Servicing a steam steriliser starts with its right side panel, which must come off while the locked lid keeps the deck on. In mm back from the cabinet's front face and up from the floor, the cabinet is 436 deep, the panel's room runs from 85 to the deck's underside at 949, and the deck's skirt overlaps it outside down to 926, with screws at (118,935) and (318,935); front and rear panels have returns 26 deep, to be screwed at 14 and 422, heights 94, 500 and 900. Below it, swivel castors with 75 mm wheels pivot 28 inside its outer face, at 28 and 412, and can swing out under it. The panel carries the mains breaker, whose 24 × 36 rocker opening is centred at (341,760) with M3 threads 28 above and below, needs an earth stud at (218,450), and gives access to a 64 mm drain cup at (321,145) and a tail for a 12 mm hose at (373,145), both ending 2 mm inside its outer face; spills run down it; 1,500 a year.

The way it comes off decides this panel's shape. With its screws out it drops about 26 mm, until its top is clear of the deck's skirt, and then moves sideways. So nothing fixed to the cabinet may stand through it. Its lower edge comes down to 59 mm, 16 mm below the tops of the castors' wheels, so the two castors on this side must first be turned in line with the panel. At 1 mm thick it clears the drain cup and the hose tail by 1 mm as it slides past.

I laser-cut and bend it from DC01 steel and powder-coat it against spills.

The only bend is a lip 12 mm deep along the top, which stiffens that edge and lies under the deck. It is 376 mm long and passes between the front and rear returns with 4 mm at each end.

Six 4.5 mm holes take the screws into the returns. Two 3.2 mm pilots hold the deck's screws.

The holes are 26 × 38 mm for the breaker, 66 mm for the drain cup, 24 mm for a hose and 4 mm for the earth stud.

The part in build123d (millimetres):

```python
"""Right panel. The service panel: unscrewed, it drops out from behind the deck's skirt, also with the lid locked.

It is drawn with y = 0 at half the cabinet's depth, 218 behind the front face, and z = 0 on the floor.
The y values among the constants count from a line 216 behind the front face; MIDDLE_Y converts them.
Only SPOUT_Y differs: it is the hose tail's distance behind the drain cup's centre.
"""

from build123d import *

DEPTH = 436
FRONT = -216
REAR = FRONT + DEPTH
MIDDLE_Y = FRONT + DEPTH / 2
HEM_Z = 85
DECK_Z = 950
SHEET = 1
PANEL_TOP = DECK_Z - 3 * SHEET
RETURN = 26
SEAM_INSET, SEAM_ZS = 14, (94, 500, 900)  # side screws
SEAM_YS = (FRONT + SEAM_INSET, REAR - SEAM_INSET)
DECK_SCREW_YS, DECK_SCREW_Z = (MIDDLE_Y - 100, MIDDLE_Y + 100), 935
PILOT = 3.2
CLEAR_4 = 4.5
BREAKER_Y, BREAKER_Z, BREAKER_PITCH = 125, 760, 56
DRAIN_D = 12
DRAIN_AT = Vector(264, 105, 145)
DRAIN_CUP_D = 64
SPOUT_Y = 52
PANEL_EARTH_Z = 450
ADD, CUT = Mode.ADD, Mode.SUBTRACT
BASE = (Align.CENTER, Align.CENTER, Align.MIN)
UP = (0, 0, 1)
TO_LEFT = (-1, 0, 0)


def at(point, way=UP, across=None):
    """A place whose z axis points along way."""
    return Location(Plane(origin=point, z_dir=way, x_dir=across))


def block(xs, ys, zs, mode=ADD):
    with Locations([(sum(xs) / 2, sum(ys) / 2, sum(zs) / 2)]):
        Box(xs[1] - xs[0], ys[1] - ys[0], zs[1] - zs[0], mode=mode)


def rounds(d, length, points, way=UP, mode=ADD):
    with Locations([at(p, way) for p in points]):
        Cylinder(d / 2, length, align=BASE, mode=mode)


def holes(d, depth, points, way=UP):
    rounds(d, depth, points, way, CUT)


def outline(corners, radius):
    """A polygon with round corners: one radius for all, or one for each."""
    turn = sum(a[0] * b[1] - a[1] * b[0] for a, b in zip(corners, corners[1:] + corners[:1]))
    with BuildSketch() as shape:
        Polygon(*(corners if turn > 0 else corners[::-1]), align=None)
        for corner, r in zip(corners, radius if isinstance(radius, list) else [radius] * len(corners)):
            if r:
                fillet(shape.vertices().sort_by_distance(corner)[0], r)
    return shape.sketch


def slab(plane, shape, span, mode=ADD):
    """A flat shape drawn out from span[0] to span[1] on the axis square to the plane."""
    way = sum(plane.z_dir)
    extrude(plane.offset(way * span[0]) * shape, span[1] - span[0], dir=plane.z_dir * way, mode=mode)


def panel_shape(width, height, radius, centre=(0, 0)):
    with BuildSketch() as shape, Locations(centre):
        RectangleRounded(width, height, radius)
    return shape.sketch


def folded(plane, corners, t, span, radius=None):
    """Sheet with square bends: the metal lies to the left of the line through corners; the inner radius is t unless given."""
    near = [Vector(c) for c in corners]
    steps = [(b - a).normalized() for a, b in zip(near, near[1:])]
    lefts = [Vector(), *[Vector(-step.Y, step.X) * t for step in steps], Vector()]
    far = [point + before + after for point, before, after in zip(near, lefts, lefts[1:])]
    radii = [(radius or t) + t * (a.cross(b).Z > 0) for a, b in zip(steps, steps[1:])]
    facing = [2 * (radius or t) + t - r for r in radii]
    slab(plane, outline([(p.X, p.Y) for p in near + far[::-1]], [0, *radii, 0, 0, *facing[::-1], 0]), span)


def side_panel():
    """Its outer face is x = 0; its lip passes between the end panels' returns."""
    half = DEPTH / 2 - 2 * SHEET
    block((-SHEET, 0), (-half, half), (HEM_Z, PANEL_TOP))
    folded(Plane.XZ, [(0, PANEL_TOP - 5), (0, DECK_Z - SHEET), (-12, DECK_Z - SHEET)], SHEET, (RETURN + 2 - half, half - RETURN - 2))
    holes(CLEAR_4, SHEET, [(0, y - MIDDLE_Y, z) for y in SEAM_YS for z in SEAM_ZS], TO_LEFT)
    holes(PILOT, SHEET, [(0, y - MIDDLE_Y, DECK_SCREW_Z) for y in DECK_SCREW_YS], TO_LEFT)
    holes(4, SHEET, [(0, 0, PANEL_EARTH_Z)], TO_LEFT)


BREAKER_SCREWS = [(BREAKER_Y, BREAKER_Z + s * BREAKER_PITCH / 2) for s in (-1, 1)]

with BuildPart() as panel:
    side_panel()
    slab(Plane.YZ, panel_shape(26, 38, 1, (BREAKER_Y - MIDDLE_Y, BREAKER_Z)), (-SHEET, 0), CUT)
    for d, y in ((DRAIN_CUP_D + 2, 0), (2 * DRAIN_D, SPOUT_Y)):
        holes(d, SHEET, [(0, DRAIN_AT.Y + y - MIDDLE_Y, DRAIN_AT.Z)], TO_LEFT)
    holes(3.4, SHEET, [(0, y - MIDDLE_Y, z) for y, z in BREAKER_SCREWS], TO_LEFT)

result = panel.part
```
